- Closes a stove's ash opening and carries the lower air vent and a latch. 2,000 a year.
- Datum: middle of the opening, on the flat wall; x right, y up, z outward.
- Opening: 228 x 78 mm. Seal: 6 mm rope, squeezed by a quarter, pushing back with about 100 N.
- Hinge: M6 pin along y at x = 163, z = 19, between eyes 46.5 mm apart. A fixed stop must meet the door at 105°: its face stands at that angle to the wall, 7 mm off the pin's axis, and begins 10.5 mm along from the pin.
- Vent: 76 mm disc at the centre, seat at z = 21, on an M12 stem. It screws out 7 mm and then opens 13.6 cm²; its end washer must stop it there, 25 mm down the stem.
- Latch: 14.8 mm shank at x = −96, shoulder at z = 21. A 5 mm tongue turns 90° behind z = −11, with a 1 mm shim on each side and a 0.9 mm wave washer between the front shim and the door. It needs a stop both ways, against its straight edge 12 mm off the shank's axis.

The door is grey iron, cast flat with no core, then milled at the seats and drilled in line at the hinge.

It overlaps the opening by 14 mm on every side, so it measures 256 x 106 mm. The rim stands 1.5 mm off the wall and has a groove 3 mm deep, which leaves the 6 mm rope 4.5 mm. The back is hollowed to a 5 mm panel.

Four ports between 14 and 31 mm radius pass 18 cm², more than the raised disc's 13.6 cm². The stem's boss ends 18 mm below the seat, so the washer meets it after 7 mm of lift.

The two hinge lugs span 45 mm, leaving 1.5 mm between the eyes. Their heels run 17 mm past the pin and meet the stop at 105°. A post beside the latch boss, at 45°, catches the tongue at both ends of its quarter turn.

The model, in FreeCAD:

```python
"""Ash door."""

from math import acos, cos, pi, radians, sin, sqrt, tan

import FreeCAD as App
import Part
from FreeCAD import Vector

WALL = 5
DRAFT = 2
ASH_DOOR_W = 256
ASH_DOOR_H = 106
ASH_FACE = 20
ASH_SEAT = 21
ASH_PIN = (163, 0, 19)
VENT_RING_R = 42
VENT_RING_W = 6
VENT_RING_H = 5
DOOR_GAP, DOOR_RIM, GROOVE_IN, GROOVE_DEPTH, ROPE = 1.5, 14, 4, 3, 6
KNUCKLE_Y = 19
KNUCKLE_T = 7
KNUCKLE_W = 14
HEEL = 17
EYE_T = 9
EYE_PLAY = 1.5
HINGE_HOLE = 6.3
VENT_R = 38
PORTS, PORT_FROM, PORT_TO, SPOKE_W, VENT_BOSS_R, VENT_BOSS_L = 4, 14, 31, 8, 12, 18
STEM_D = 12
STEM_RUN_OUT = 4
ASH_LATCH = (-96, 21, -11)
HUB_R = 10
KNOB_BOSS_R = 13
SHANK_HOLE = 15
SHANK_BOSS_R = 12
TONGUE_T = 5
POST_R = 4
SHIM_T, WAVE_H = 1, 0.9  # one shim each side of the tongue; moving one across sets the squeeze of the rope
HINGE_GRIP = 2 * (KNUCKLE_Y + EYE_T) + KNUCKLE_T + EYE_PLAY

UP = Vector(0, 0, 1)


def wire(arcs, z):
    """A closed outline at z from its (x, y, radius, start, end) arcs, with straight lines across the gaps."""
    points = [
        [Vector(x + radius * cos(a), y + radius * sin(a), z) for a in (start, (start + end) / 2, end)]
        for x, y, radius, start, end in arcs
    ]
    edges = []
    for arc, following in zip(points, points[1:] + points[:1]):
        edges.append(Part.Arc(*arc).toShape())
        if arc[2].distanceToPoint(following[0]) > 1e-6:
            edges.append(Part.LineSegment(arc[2], following[0]).toShape())
    return Part.Wire(edges)


def rounded_rect(length, width, fillet, x=0, y=0):
    """The corner arcs of a rectangle centred on x, y."""
    a, b = length / 2 - fillet, width / 2 - fillet
    corners = [(a, b), (-a, b), (-a, -b), (a, -b)]
    return [(x + u, y + v, fillet, i * pi / 2, (i + 1) * pi / 2) for i, (u, v) in enumerate(corners)]


def tapered(arcs, z, height, draft=DRAFT):
    """A rounded rectangle drawn out from z, narrowing as it goes."""
    inset = abs(height) * tan(radians(draft))
    end = [(x, y, radius - inset, a, b) for x, y, radius, a, b in arcs]
    return Part.makeLoft([wire(arcs, z), wire(end, z + height)], True, True)


def turned(points):
    """A ring about z from its (r, z) corners."""
    profile = Part.makePolygon([Vector(x, 0, z) for x, z in points + points[:1]])
    return Part.Face(profile).revolve(Vector(), UP, 360)


def ash_outline(inset):
    return rounded_rect(ASH_DOOR_W - 2 * inset, ASH_DOOR_H - 2 * inset, 4)


def port_outline(grow=0):
    """One of the vent's ports, between two spokes."""
    fillet = 3 + grow
    inner, outer = PORT_FROM - grow, PORT_TO + grow
    side = SPOKE_W / 2 - grow + fillet
    near, far = sqrt((inner + fillet) ** 2 - side**2), sqrt((outer - fillet) ** 2 - side**2)
    near_a, far_a = acos(side / (inner + fillet)), acos(side / (outer - fillet))
    return [
        (0, 0, outer, pi / 2 - far_a, far_a),
        (side, far, fillet, far_a, pi),
        (side, near, fillet, pi, pi + near_a),
        (0, 0, inner, near_a, pi / 2 - near_a),
        (near, side, fillet, 3 * pi / 2 - near_a, 3 * pi / 2),
        (far, side, fillet, -pi / 2, pi / 2 - far_a),
    ]


parting, r, top = ASH_FACE - WALL, VENT_RING_R, ASH_FACE + VENT_RING_H
pin_x, pin_y, pin_z = ASH_PIN
latch_x, latch_face, latch_z = ASH_LATCH

# panel
front = tapered(ash_outline(0), parting, WALL, 1)
front = front.makeFillet(2, [e for e in front.Edges if all(v.Z > ASH_FACE - 0.1 for v in e.Vertexes)])
door = front.fuse(tapered(ash_outline(0), parting, DOOR_GAP - parting, 1))

# vent ring
ring = turned([(r, ASH_FACE - 1), (r + VENT_RING_W + 0.5, ASH_FACE - 1), (r + VENT_RING_W, top), (r + 0.5, top)])
for edge_r, fillet in ((r + VENT_RING_W, 2.5), (r + 0.5, 2)):
    rim = [e for e in ring.Edges if isinstance(e.Curve, Part.Circle) and abs(e.Curve.Radius - edge_r) < 1e-3]
    ring = ring.makeFillet(fillet, rim)
door = door.fuse(ring)

# the door's two hinge lugs, whose heels reach past the bolt
root = ASH_DOOR_W / 2 - 4
lug_x = (root + pin_x + HEEL) / 2
for y in (pin_y - KNUCKLE_Y, pin_y + KNUCKLE_Y):
    lug = rounded_rect(pin_x + HEEL - root, KNUCKLE_T, 1.5, lug_x, y)
    upper = tapered(lug, parting, pin_z + KNUCKLE_W / 2 - parting, 1)
    lower = tapered(lug, parting, pin_z - KNUCKLE_W / 2 - parting, 1)
    door = door.fuse(upper.fuse(lower))

for y in (-KNUCKLE_Y, KNUCKLE_Y):  # webs behind the lugs
    x = ASH_DOOR_W / 2 - 2
    sections = []
    for length, width, z in (
        (3, KNUCKLE_T - 0.6, WALL),
        (17, KNUCKLE_T - 0.2, pin_z - KNUCKLE_W / 2 + 0.2),
    ):
        corners = [
            Vector(x, y - width / 2, z),
            Vector(x + length, y - width / 2, z),
            Vector(x + length, y + width / 2, z),
            Vector(x, y + width / 2, z),
        ]
        sections.append(Part.makePolygon(corners + corners[:1]))
    door = door.fuse(Part.makeLoft(sections, True, True))

# hollow back and rope groove
door = door.cut(tapered(ash_outline(DOOR_RIM), DOOR_GAP, parting - DOOR_GAP))
groove_top = Vector(0, 0, DOOR_GAP + GROOVE_DEPTH)
groove = Part.Face(wire(ash_outline(GROOVE_IN), 0)).extrude(groove_top)
groove = groove.cut(Part.Face(wire(ash_outline(GROOVE_IN + ROPE), 0)).extrude(groove_top))
door = door.cut(groove)

# vent seat and boss
boss_low = ASH_SEAT - VENT_BOSS_L
door = door.fuse(
    turned(
        [
            (0, boss_low),
            (VENT_BOSS_R, boss_low),
            (VENT_BOSS_R + 0.5, parting),
            (VENT_R + 1.3, parting),
            (VENT_R + 1, ASH_SEAT),
            (0, ASH_SEAT),
        ]
    )
)

# latch boss, widest at the parting
boss_end = latch_z + SHIM_T + WAVE_H
latch_boss = turned(
    [
        (0, latch_face + 2),
        (KNOB_BOSS_R, latch_face + 2),
        (KNOB_BOSS_R + 0.3, parting),
        (SHANK_BOSS_R, boss_end),
        (0, boss_end),
    ]
)
door = door.fuse(latch_boss.translated(Vector(latch_x, 0, 0)))

# Beside the latch boss, and webbed to it: stops the tongue after a quarter turn each way.
off, post_end = (SHANK_BOSS_R + POST_R) * sqrt(2), latch_z - TONGUE_T - 2 * SHIM_T
post_top_r = POST_R - 0.1 + (parting - post_end) * tan(radians(1))
web_from = SHANK_HOLE / 2 + 2
web_end = boss_end + 2
web_top_y = (WALL + 1) / 2
web_end_y = web_top_y - (parting - web_end) * tan(radians(1))
web_profile = Part.makePolygon(
    [
        Vector(web_from, -web_end_y, web_end),
        Vector(web_from, web_end_y, web_end),
        Vector(web_from, web_top_y, parting),
        Vector(web_from, -web_top_y, parting),
        Vector(web_from, -web_end_y, web_end),
    ]
)
web = Part.Face(web_profile).extrude(Vector(off - web_from, 0, 0))
post = (
    turned([(0, post_end), (POST_R - 0.1, post_end), (post_top_r, parting), (0, parting)])
    .translated(Vector(off, 0, 0))
    .fuse(web)
)
door = door.fuse(post.rotated(Vector(), UP, 45).translated(Vector(latch_x, 0, 0)))

# vent ports, widening towards the face
port_h = WALL + 4
port = Part.makeLoft(
    [
        wire(port_outline(), parting),
        wire(port_outline(port_h * tan(radians(DRAFT))), parting + port_h),
    ],
    True,
    True,
)
for i in range(PORTS):
    door = door.cut(port.rotated(Vector(), UP, i * 360 / PORTS))

# tapped M12
seat = Vector(0, 0, ASH_SEAT)
door = door.cut(Part.makeCylinder(STEM_D / 2, VENT_BOSS_L + 1, seat, -UP))
door = door.cut(Part.makeCylinder(STEM_D / 2 + 1, STEM_RUN_OUT + 1, seat, -UP))

# latch shank
shank = Vector(latch_x, 0, latch_face + 2)
door = door.cut(Part.makeCylinder(SHANK_HOLE / 2, shank.z - boss_end + 1, shank, -UP))
door = door.cut(Part.makeCylinder(HUB_R + 1, 2, shank, -UP))

# hinge bolt, from on top of the upper eye
eye_top = pin_y + KNUCKLE_Y + KNUCKLE_T / 2 + EYE_PLAY + EYE_T
door = door.cut(Part.makeCylinder(HINGE_HOLE / 2, HINGE_GRIP, Vector(pin_x, eye_top, pin_z), Vector(0, -1, 0)))

result = door.removeSplitter()
Part.show(result)
```
